- Closes the open front of a stamp's hollow handle and hides two screws. It is the face the buyer sees first.
- Datum: centre of the handle, level with the front edge of the deck inside it; y rear, z up, mm.
- Rim to sit on: from y -12.8 at z 0, through y -13.4 at z 13.4, to y -12.3 at z 25.9, then round an R5 corner and back over the top at 2°, to the edge of the handle's crown at y 5.7. Half width 10.4 at the bottom, 14.3 near the top.
- Deck: 1.9 thick, rising rearward at 0.6° from z 0 at the rim, with a slot x ±3.2 from y -3.7 to 0.
- Pocket under the crown: x ±6.2, y 4 to 8.2, z 27.4 to 31.6.
- Top of the crown: a flat at z 33.5, rising rearward at 0.6°, on which the stamp stands upside down. The cover must not stand above it.
- Screw heads: 4.2 across, 2 high, at x ±6, y 2.4.
- The palm rests on the upper end and pushes with up to 100 N.
- Goes on from the front, without tools or visible fasteners; 100,000 a year.

The cover follows the rim as one curved shell, 46 mm long, up the front and over the corner. Its edges lie on the handle's walls, so the palm's push passes into them and not into the snap.

Two ribs at the top end in tabs that slip into the pocket under the crown. Then the lower end swings home, and a tongue snaps into the deck's slot. The tongue is 1.55 mm thick and 9.3 mm long, with a 0.7 mm barb: 3 x 1.55 x 0.7 / (2 x 9.3²) = 1.9 % strain. That is near the limit for ABS but happens once. It ends in front of the screw heads.

ABS moulds to a gloss from a polished cavity, with no paint. The wall is about 2 mm, but the lowest 5 mm of the cover are solid and up to 3.4 mm thick, so a sink can show there. Before the mould is cut, the recess must start at z 3 instead of z 5, its floor drafted to open rearward; that leaves about 2.5 mm at the thickest. A sloping bezel and a fine groove frame a panel crowned by 0.7 mm, since a flat glossy face would show every sink mark. The cavity reaches under the tongue, so the barb needs no slide.

CAD program (FreeCAD, mm):

```python
"""Handle cover, drawn in its place on the stamp: z counts from the surface the stamp stands on, so the brief's datum is at z = 127.6 (DECK_Z)."""

import FreeCAD as App
import Part
from FreeCAD import Vector
from math import asin, atan2, cos, radians, sin, sqrt, tan

DRAFT = 0.6
LEAN = tan(radians(DRAFT))
BARB = 0.7  # how far the tongue's barb reaches below the deck's top
GRIP_X, GRIP_Z, GRIP_R, HANDLE_T, SIDE_DRAFT = 14.3, 153, 85, 1.9, 1
DECK_Z, HANDLE_REAR = 127.6, 18
COVER_SEAM = [(-12.8, DECK_Z), (-13.4, 141), (-12.3, 153.5)]
TOP_Z = 161.1  # a flat on the crown, on which the stamp stands upside down
COVER_R, COVER_TILT, COVER_L, BEZEL_W, BEZEL_H, COVER_CROWN, PANEL_Z = 5, 2, 46, 2.5, 2.6, 0.7, 130.6
CLIP_X, CLIP_Y, TAB_X, TAB_Y, TAB_Z0, TAB_Z1 = 3, -3.5, 6, 8, 157, 159


def side_face(points, x=0):
    """A face across the x axis, with its corners given as (y, z)."""
    corners = [Vector(x, y, z) for y, z in points]
    return Part.Face(Part.makePolygon(corners + corners[:1]))


def bowed(edge, radius):
    """All that lies behind a front which is bowed in plan; edge is its line (apex, z) from the bottom up."""
    centre = radius - edge[0][0]
    points = [(centre, edge[0][1]), *((2 * centre + y, z) for y, z in edge), (centre, edge[-1][1])]
    return side_face(points).revolve(Vector(0, centre, 0), Vector(0, 0, 1), 360)


def grip_half(z):
    return GRIP_X - GRIP_R + sqrt(GRIP_R**2 - (z - GRIP_Z)**2)


def cover_seam():
    """Where cover and handle meet, as edges at x = 0: up the front, round the corner and back over the top."""
    front = Part.Arc(*[Vector(0, y, z) for y, z in COVER_SEAM]).toShape()
    way = front.tangentAt(front.LastParameter)
    steep, tilt = atan2(way.z, way.y), radians(COVER_TILT)
    middle = (steep + tilt) / 2
    start = Vector(0, *COVER_SEAM[2])
    centre = start + Vector(0, sin(steep), -cos(steep)) * COVER_R
    halfway = centre + Vector(0, -sin(middle), cos(middle)) * COVER_R
    end = centre + Vector(0, -sin(tilt), cos(tilt)) * COVER_R
    rear = Vector(0, HANDLE_REAR, end.z + (HANDLE_REAR - end.y) * tan(tilt))
    return [front, Part.Arc(start, halfway, end).toShape(), Part.LineSegment(end, rear).toShape()]


def cover_section(s, inside):
    """The cover cut across, s along its seam: bezel, groove and crowned panel, or the recess behind them."""
    for edge in cover_seam():
        if s <= edge.Length:
            break
        s -= edge.Length
    t = edge.getParameterByLength(s)
    at, way = edge.valueAt(t), edge.tangentAt(t)
    half = grip_half(at.z) - (at.y - COVER_SEAM[0][0]) * tan(radians(SIDE_DRAFT))
    x = half - BEZEL_W
    if inside:
        points = [(x + 0.1, -1), (x - 1.6, BEZEL_H - HANDLE_T)]
    else:
        points = [(half + 0.5, -0.5), (x, BEZEL_H), (x - 0.4, BEZEL_H - 0.3), (x - 0.8, BEZEL_H + 0.1)]
    v = points[-1][1]
    out = Vector(0, -way.z, way.y)
    corners = [at + Vector(a, 0, 0) + out * b for a, b in [(-a, b) for a, b in reversed(points)] + points]
    crown = Part.Arc(corners[-1], at + out * (v + COVER_CROWN), corners[0]).toShape()
    return Part.Wire(Part.makePolygon(corners).Edges + [crown])


def cover_loft(start, end, count=24, inside=False):
    sections = [cover_section(start + (end - start) * i / (count - 1), inside) for i in range(count)]
    return Part.makeLoft(sections, True, False, False, 8)


y0, z0 = COVER_SEAM[0][0], DECK_Z + 0.25

# All that lies behind the cover's seam
seam = cover_seam()
below = Part.makePolygon([seam[-1].valueAt(seam[-1].LastParameter), Vector(0, HANDLE_REAR, DECK_Z),
                          Vector(0, *COVER_SEAM[0])])
behind_face = Part.Face(Part.Wire(seam + below.Edges)).translated(Vector(-16, 0, 0)).extrude(Vector(32, 0, 0))

above_top = side_face(
    [(-HANDLE_REAR, TOP_Z - HANDLE_REAR * LEAN), (HANDLE_REAR, TOP_Z + HANDLE_REAR * LEAN),
     (HANDLE_REAR, 170), (-HANDLE_REAR, 170)],
    -16,
).extrude(Vector(32, 0, 0))

# The smile: an arched slot, 0.6 wide, sunk into the panel
x = grip_half(PANEL_Z) - BEZEL_W - 0.5
r = (x**2 + 0.6**2) / (2 * 0.6)
a = asin(x / r)
low = Vector(x + 0.3 * sin(a), y0 - 2, PANEL_Z + 0.6 - 0.3 * cos(a))
high = Vector(x - 0.3 * sin(a), y0 - 2, PANEL_Z + 0.6 + 0.3 * cos(a))
tip = Vector(x + 0.3 * cos(a), y0 - 2, PANEL_Z + 0.6 + 0.3 * sin(a))
left_low, left_high, left_tip = [Vector(-p.x, p.y, p.z) for p in (low, high, tip)]
smile = Part.Wire([
    Part.Arc(left_low, Vector(0, y0 - 2, PANEL_Z - 0.3), low).toShape(),
    Part.Arc(low, tip, high).toShape(),
    Part.Arc(high, Vector(0, y0 - 2, PANEL_Z + 0.3), left_high).toShape(),
    Part.Arc(left_high, left_tip, left_low).toShape(),
])
smile = Part.Face(smile).extrude(Vector(0, -(18 + y0 - 2), 0))
smile = smile.cut(bowed([(-y0 + 3.25, z0), (-y0 + 3.35, z0 + 6)], 38))

clip = side_face(
    [(y0, z0), (CLIP_Y, z0 - 0.1), (CLIP_Y, DECK_Z + 0.1 - BARB), (CLIP_Y + 0.6, DECK_Z + 0.1 - BARB),
     (CLIP_Y + 2.8, z0 + 0.4), (CLIP_Y + 2.8, z0 + 1.4), (y0 - 1, z0 + 1.6)],
    -5,
).extrude(Vector(10, 0, 0))
corners = [
    Vector(CLIP_X + 0.15, y0 - 2, DECK_Z - 1),
    Vector(CLIP_X - 0.05, 0, DECK_Z - 1),
    Vector(-CLIP_X + 0.05, 0, DECK_Z - 1),
    Vector(-CLIP_X - 0.15, y0 - 2, DECK_Z - 1),
]
clip_sides = Part.Face(Part.makePolygon(corners + corners[:1])).extrude(Vector(0, 0, 4))
clip = clip.common(clip_sides)

ribs = side_face(
    [(y0 - 2, TAB_Z0 - 9), (TAB_Y, TAB_Z0 - 9), (TAB_Y, TAB_Z1 + 1.7), (y0 - 2, TAB_Z1 + 1)]
).extrude(Vector(16, 0, 0))
front_top = Vector(8, y0 - 2, TAB_Z1 + 1)
ribs = ribs.makeFillet(COVER_R + 2.2, [e for e in ribs.Edges if e.CenterOfMass.distanceToPoint(front_top) < 0.01])

rib_x0, rib_x1 = TAB_X - 1.2, TAB_X + 0.25
rib_z0, rib_z1 = TAB_Z0 - 0.25, TAB_Z1 + 2
narrowing = (TAB_Y - 2.7 - (y0 - 2)) * LEAN
rib = Part.makeWedge(
    rib_x0, y0 - 2, rib_z0, rib_z0 + narrowing, rib_x0 + narrowing,
    rib_x1, TAB_Y - 2.7, rib_z1, rib_z1 - narrowing, rib_x1 - narrowing,
).common(ribs)
tab = Part.makeBox(1, 2.7, TAB_Z1 - TAB_Z0, Vector(TAB_X - 1, TAB_Y - 2.7, TAB_Z0))

cover = cover_loft(0, COVER_L).cut(behind_face)
cover = cover.common(bowed([(-y0 + 1.5, z0), (-y0 + 7.5, z0 + 5.5), (-y0 + 7.5, 170)], 32))
cover = cover.cut(smile)
cover = cover.cut(cover_loft(5, COVER_L + 1, inside=True))
cover = cover.cut(above_top)
for piece in (clip, rib, rib.mirror(Vector(0, 0, 0), Vector(1, 0, 0)),
              tab, tab.mirror(Vector(0, 0, 0), Vector(1, 0, 0))):
    cover = cover.fuse(piece)

result = cover.removeSplitter()
Part.show(result)
```
